On a gearbox shaft that turns at 87 rpm, a gear must be kept at its distance from the bearing next to it. Please design the piece between them.

The shaft's journal is 25.015 mm in diameter there. Measured along the shaft from the bearing's inner ring, the gear's face is at 28 mm. The ring's rib is 34.7 mm across. The gear has a 28 mm bore with its edge broken by 0.5 mm, and an 8 mm keyway. Its teeth are straight, so they make no thrust; the piece only locates. A large gear on the neighbouring shaft passes close by: its tooth tips come within 17.75 mm of this shaft's axis. All of it runs in gear oil. Yearly need: 120, two per cart.

The outside diameter is the real choice. It must exceed the gear's 28 mm bore to touch the gear at all, and stay under 35.5 mm to miss the passing teeth. At 32 mm it clears them by 1.75 mm. After the edge breaks, a ring 1.2 mm wide still bears on the gear's face, enough for a piece that carries no thrust. On the other side it rests on the bearing's rib, inside its 34.7 mm.

The bore is 25.1 mm, so it slides over the journal by hand, and the length is 28 mm. The end faces have to be square to the bore, or the bearing's ring would sit askew when it is pushed on against them.

C45 bar is turned, bored and parted off, with 0.3 mm edge breaks. Blackening is enough in oil.

CAD program (CadQuery, mm):

```python
"""Slow spacer."""

import cadquery as cq

SLIP = 0.1
FACE_2 = (-54, -28)
PINION_BALL = (25, 52, 15)
SPACER_D = 32

bore = PINION_BALL[0] + SLIP
d = SPACER_D
length = -FACE_2[1]
edge = 0.3

ring = (
    cq.Workplane("XY")
    .circle(d / 2)
    .circle(bore / 2)
    .extrude(length)
    .edges("%CIRCLE")
    .chamfer(edge)
)

result = ring
```
